Bracket between a wheelchair wheel's rim and its hand hoop. Six hold each hoop and a chair has two hoops, so 480 a year.

Section through the wheel, radius from the axle and distance outboard from the rim's centre plane:
- The rim's flat side is at 12.5 mm, with an M5 thread at radius 290.5. The rim's lip ends at radius 305.
- The hoop is aluminium tube, 18 mm in diameter, with its centre at radius 259 and 55 mm outboard. It is welded to the brackets; the set must then come off the wheel as one piece.

Allow for 120 N on one bracket at the hoop, inward or outward, when the user pushes or leans. Fingers pass close by, and the wheel runs through rain and mud.

One strip with one bend reaches from rim to hoop, so I cut it by laser and fold it. 5052-H32 bends without cracking at this radius and welds to the hoop.

The strip is 22 mm wide and 4 mm thick. Its foot lies flat on the rim, with a 5.5 mm hole for the M5 screw, and ends at radius 297.5, inside the lip. It then turns by 70 degrees, with a 4 mm inside radius, and points straight at the hoop's centre. It stops at the tube's surface, where it meets the tube squarely for the weld. Sharp edges could cut a passing finger, so before welding the foot's two corners are rounded to 3 mm and all outer edges but those at the weld to 1 mm.

120 N along the radius acts about 40 mm from the foot, which makes 4.9 N m. In a strip 16 mm wide the screw hole would leave 28 mm3 to bear it, at 174 MPa. The sheet typically yields at about 190, but is guaranteed only to 160, so that strip could bend for good at the hole. At 22 mm, with the edges rounded, 43 mm3 are left: about 114 MPa. The metal softened by the weld lies at the hoop, where the bending is least.

The model, in CadQuery:

```python
"""Push rim tab."""

import math
import cadquery as cq

RIM_W = 25
PUSH_R = 259
PUSH_D = 18
PUSH_Z = 55
TAB_R = 290.5
TAB_W = 22  # leaves enough metal beside the screw hole
TAB_T = 4
TAB_CORNER = 3
TAB_EDGE = 1
TAB_HOLE = 5.5

level, knee = (RIM_W + TAB_T) / 2, TAB_R - 17
share = 1 - PUSH_D / 2 / math.hypot(knee - PUSH_R, PUSH_Z - level)
end_x = knee + (PUSH_R - knee) * share
end_y = level + (PUSH_Z - level) * share

# Half the sheet's thickness, square to the leg and along the mitre at the knee
lean = math.atan2(knee - PUSH_R, PUSH_Z - level)
dx, dy = TAB_T / 2 * math.cos(lean), TAB_T / 2 * math.sin(lean)
mitre = TAB_T / 2 * math.tan((math.pi / 2 - lean) / 2)
inner = (knee + mitre, level + TAB_T / 2)
outer = (knee - mitre, level - TAB_T / 2)

tab = (
    cq.Workplane("XY")
    .polyline([
        (TAB_R + 7, level - TAB_T / 2),
        (TAB_R + 7, level + TAB_T / 2),
        inner,
        (end_x + dx, end_y + dy),
        (end_x - dx, end_y - dy),
        outer,
    ])
    .close()
    .extrude(TAB_W / 2, both=True)
)

# The bend, with a mean radius of 1.5 times the thickness
tab = tab.edges(cq.selectors.NearestToPointSelector((*inner, 0))).fillet(TAB_T)
tab = tab.edges(cq.selectors.NearestToPointSelector((*outer, 0))).fillet(2 * TAB_T)

tab = tab.edges("|Y").fillet(TAB_CORNER)
# From the foot's end the rounding runs on round the corners and along both sides, up to the weld
tab = tab.faces(">X").edges("|Z").fillet(TAB_EDGE)

hole = (
    cq.Workplane("XZ", origin=(TAB_R, RIM_W / 2, 0))
    .circle(TAB_HOLE / 2)
    .extrude(-TAB_T)
)

result = tab.cut(hole)
```
